On the hollow output shaft of a gearbox, a bevel wheel must be kept at a fixed distance from the ball bearing beside it. The piece between them has these neighbours, measured along the shaft from the gearbox's middle:

- Wheel: flat hub face at 21 mm. Its bore is 38 mm, so the face begins there; a keyway 10 mm wide interrupts it.
- Bearing 6007: inner ring face at 32 mm. The ring's land ends at 43.6 mm diameter, and the outer ring must not be touched.
- Shaft between them: 35 mm, k6. The piece is slid on by hand.
- Thrust: up to 920 N from the wheel at peak torque, in oil.
- The bearings are preloaded by 0.05 mm through this piece.

Need: 4,000 a year.

The distance between the faces is 32 − 21 = 11 mm, so that is the length. The outside diameter has a narrow window: above 38 mm to reach the wheel's face at all, and below 43.6 mm to stay on the bearing's inner ring. I take 42 mm.

The ring bears on the wheel between 38 and 42 mm. Less the keyway, that is about 230 mm², so 920 N gives 4 N/mm². Mild steel S235 is ample and needs no hardening.

The bore is 35.1 mm, which slides over the journal. The piece is turned from tube, so little metal is cut away. What matters is that the end faces are parallel: a tilted face would cock the bearing's ring and spoil the small preload.

The model, in OpenSCAD:

```openscad
// Output spacer. z = 0 is its end on the wheel, 21 mm from the gearbox's middle.

$fn = 192;

OUT_BEARING_X = 32;
HUB_TO = 21;

OUT_SPACER = [35.1, 42, OUT_BEARING_X - HUB_TO];  // bore, outside, length

eps = 0.01;

module tube(bore, outside, z0, z1) {
    translate([0, 0, z0])
        difference() {
            cylinder(d = outside, h = z1 - z0);
            translate([0, 0, -eps])
                cylinder(d = bore, h = z1 - z0 + 2 * eps);
        }
}

tube(OUT_SPACER[0], OUT_SPACER[1], 0, OUT_SPACER[2]);
```
